Two push buttons, power and reset, sit one above the other in the front panel of a rack case, power on top. One cap must serve both, so 6,000 are needed a year. Depths are from the panel's outer face; mm.

- The panel is 1.5 thick with 6.4 holes, 8 apart.
- Each cap pushes onto a switch stem 3.5 in diameter. The power stem ends 1 behind the face, the reset stem 2 behind it.
- Power must stand slightly proud; reset must lie just below the face, so that a finger on power misses it.
- The stem travels 0.25 at 2.6 N. The cap must not rub or jam in its hole.
- A cap that works loose must not fall out through the panel.
- Black, handled daily, indoors.

The stems already differ by 1 mm, so one cap with a top 1.7 thick does both jobs: power ends 0.7 proud and reset 0.3 below the face.

The cap is 5.6 across in a 6.4 hole, 0.4 mm free all round. At its foot a rim of 7.2 is too wide for the hole, so a loose cap stays inside. The rims still clear each other by 0.8 mm. On the power button the rim sits 0.7 mm behind the panel, so it never touches.

The bore is 2.3 deep and 3.44 wide, 0.06 tighter than the stem, which grips without glue. ABS has the give for that and moulds with a good black surface. The side above the rim is drafted by 1°; the rim and the bore are straight, and short enough to leave the mould so. The top edge is rounded by 0.6 for the finger, and the part can be gated at the hidden rim.

The model, in OpenSCAD:

```openscad
/*
Button cap. Pushed onto the switch's stem; its rim keeps it behind the panel.

z = 0 is the rim's foot, and z points out of the panel. The foot lies 3.3 behind
the panel's outer face on the power button and 4.3 behind it on reset.
*/

$fn = 96;

DRAFT = 1;
STEM_D = 3.5;
CAP_D = 5.6;
CAP_H = 4;
CAP_TOP = 1.7;
CAP_RIM = 7.2;
CAP_RIM_H = 1.1;
CAP_GRIP = 0.06;
CAP_FILLET = 0.6;

eps = 0.01;

module rim() {
    cylinder(d = CAP_RIM, h = CAP_RIM_H);
}

module bore() {
    translate([0, 0, -eps])
        cylinder(d = STEM_D - CAP_GRIP, h = CAP_H - CAP_TOP + eps);
}

// Drafted body with a rounded top edge
module body() {
    steps = 24;
    z = CAP_H - CAP_FILLET;
    r = CAP_D / 2 - z * tan(DRAFT) - CAP_FILLET / cos(DRAFT);

    rotate_extrude()
        polygon([
            [0, 0],
            [CAP_D / 2, 0],
            for (i = [0 : steps])
                let (a = DRAFT + (90 - DRAFT) * i / steps)
                [r + CAP_FILLET * cos(a), z + CAP_FILLET * sin(a)],
            [0, CAP_H]
        ]);
}

module cap() {
    difference() {
        union() {
            body();
            rim();
        }
        bore();
    }
}

cap();
```
